I need the upper cover for the electronics in the middle of a crop-spraying drone. Measure from the machine's upright axis, with z = 0 at the level of the arm axes.

It closes at z = 0 on a lower shell, a rounded hexagon 306 mm across flats with corners of 70 mm radius. That shell has an upstanding lip 2.5 high and 1.1 thick, 303.4 across flats outside. Six arms leave through the middles of the flats, each in a rubber grommet that needs a 36 mm hole, half of it in your part. Six M3 posts stand under the corners, 100 mm out, with their tops at z = 42.5. The tallest unit inside is 40 mm across, centred 64 mm toward one corner, with its top at z = 48.5.

It sees sun, pesticide and daily rinsing, but only its own weight and rotor wash. 1,000 a year.

The cover has to shed water and stand sunlight while carrying almost nothing. I mould it in white ASA, which keeps its colour and toughness outdoors, with a 2.4 mm wall. At 1,000 a year the tool is a real cost. It earns its place by forming the lap, the screw wells and the arm notches in one shot.

The roof is a low dome 58 mm high, so rain runs off and the 48.5 mm unit fits under the skin. Inside the rim a rebate 2.7 mm high takes the lower shell's lip with 0.2 mm of play a side, and the outer skin covers the lip. The six half-holes of 36 mm close on the grommets.

At each post a well sinks from the dome to a 2.4 mm floor that rests on the post at 42.5 mm. The screws therefore pull on a supported floor, not on the dome. The wells are 8 mm across at the floor and flare by 3 degrees, so they leave the tool. Rain and rinsing water don't run out of them, but stand about 3 mm deep over the screw holes. Each screw therefore needs a nylon washer under its head, 7 mm across and 0.5 mm thick, to keep the water out of the electronics.

The model, in FreeCAD:

```python
"""Canopy."""

import math
import FreeCAD as App
import Part
from FreeCAD import Vector

ARMS = range(30, 360, 60)
CORNERS = range(0, 360, 60)
DRAFT = 1.5
M3_CLEAR = 3.4
CANOPY = [(153, 0), (152.5, 9), (151.6, 18), (148.5, 25), (141, 30.5), (129, 36), (113, 42.5), (94, 49), (72, 54), (50, 57), (28, 58)]
SHELL_WALL = 2.4
SHELL_ROUND = 0.46
LAP_H, LAP_T, LAP_PLAY = 2.5, 1.1, 0.2
PORT_D = 36
PORT_R = 151.4
WELL_D = 8
WELL_DRAFT = 3
PLATE_T, DECK_T, PLATE_GAP = 2, 1.5, 38
POST_R = 100
POST_H = 20
PLATE_TOP = PLATE_GAP / 2 + PLATE_T
DECK_TOP = PLATE_TOP + DECK_T


def tan(degrees):
    return math.tan(math.radians(degrees))


def polar(r, degrees, z=0):
    return Vector(r * math.cos(math.radians(degrees)), r * math.sin(math.radians(degrees)), z)


def boss(at, along, d, h, draft=DRAFT):
    """A round boss, d across at its root."""
    return Part.makeCone(d / 2, d / 2 - h * tan(draft), h, at, along)


def hexagon(flat, z):
    """The body's rounded six-sided outline at a height."""
    r = SHELL_ROUND * flat
    arcs = []
    for a in CORNERS:
        center = polar((flat - r) / math.cos(math.radians(30)), a, z)
        arcs.append([center + polar(r, a + turn) for turn in (-30, 0, 30)])
    edges = []
    for arc, following in zip(arcs, arcs[1:] + arcs[:1]):
        edges.append(Part.Arc(*arc).toShape())
        edges.append(Part.LineSegment(arc[2], following[0]).toShape())
    return Part.Wire(edges)


def dome(inset=0.0):
    """The canopy's skin as a solid, or what lies so far inside it."""
    rows = [(CANOPY[0][0] - inset, 0)]
    for before, (flat, z), after in zip(CANOPY, CANOPY[1:], CANOPY[2:] + [(0, CANOPY[-1][1])]):
        run, rise = before[0] - after[0], after[1] - before[1]
        rows.append((flat - inset * rise / math.hypot(run, rise), z - inset * run / math.hypot(run, rise)))
    return Part.makeLoft([hexagon(*row) for row in rows], True, False, False, 8)


def arm_ports():
    return [Part.makeCylinder(PORT_D / 2, 16, polar(PORT_R - 8, a), polar(1, a)) for a in ARMS]


def canopy_wells(wall):
    """Six screw wells that sink from the canopy onto its posts, grown by a wall."""
    floor = DECK_TOP + POST_H + SHELL_WALL - wall
    return [boss(polar(POST_R, a, floor), Vector(0, 0, 1), WELL_D + 2 * wall, 20, -WELL_DRAFT) for a in CORNERS]


rebate = CANOPY[0][0] - SHELL_WALL + LAP_T + LAP_PLAY
room = dome(SHELL_WALL).cut(canopy_wells(SHELL_WALL))

canopy = dome().cut(room)
canopy = canopy.cut(Part.makeLoft([hexagon(rebate, 0), hexagon(rebate - 0.1, LAP_H + LAP_PLAY)], True, True))
canopy = canopy.cut(canopy_wells(0))
canopy = canopy.cut(arm_ports())
canopy = canopy.cut([Part.makeCylinder(M3_CLEAR / 2, 70, polar(POST_R, a)) for a in CORNERS])

result = canopy
Part.show(result)
```
